- Carries a crawler's track frame at a fixed distance from its watertight hull.
- Measured from the hull's centre plane, the hull wall's outer face is at 200 and the frame plate's inner face at 340.
- The hull wall is 6 mm aluminium with dry electronics behind it. It must stay unpierced. Inside, a 10 mm rib is welded to it behind the supports at each station.
- The frame plate is 8 mm thick, has 13.5 mm holes at these places and must come off for service.
- Four supports a side, at two stations, 105 apart in height. Their ends must lie in one plane.
- Worst load: 1,500 N upward at the frame plate on one support.
- Silty fresh or brackish water.
- 320 a year.

The gap is 140 mm, so the support is a short cantilever. At its root 1,500 N gives 210 N m. A 36 mm round bar has a section modulus of 4,580 mm³, so it bears 46 MPa, against about 100 for welded 6061. A tube would be lighter, but it would need a plug for the thread and would trap water.

I saw it from solid 6061 bar, face it and weld it to the wall. A 2 mm chamfer at the hull end makes room for the weld. The weld alone joins bar and wall, and if it only filled the chamfer it would bear 122 MPa. So a 5 mm fillet runs all round on top of it, and its 3.5 mm throat bears about 60. Behind the wall the rib takes the moment, which would bend the bare 6 mm. The outer ends are faced level on the finished hull, since welding pulls them out of line. So each bar is welded on 1 mm too long; the model shows it faced.

An M12 screw holds the frame plate. Its hole is 30 mm deep and blind, which leaves 110 mm of solid bar before the wall and no path for water.

The model, in CadQuery:

```python
"""Outrigger."""

import cadquery as cq

FRAME_Y = 340
HULL_Y = 200
OUTRIGGER_D = 36

stock = 0  # 1 for the bar as it is welded on, before its outer end is faced

end = FRAME_Y + stock
outrigger = (
    cq.Workplane("XY", origin=(0, 0, HULL_Y))
    .circle(OUTRIGGER_D / 2)
    .extrude(end - HULL_Y)
    .faces("<Z").edges().chamfer(2)
    .faces(">Z").edges().chamfer(1 + stock)
    .faces(">Z").workplane()
    .hole(2 * 6, 30 + stock)
)

result = outrigger
```
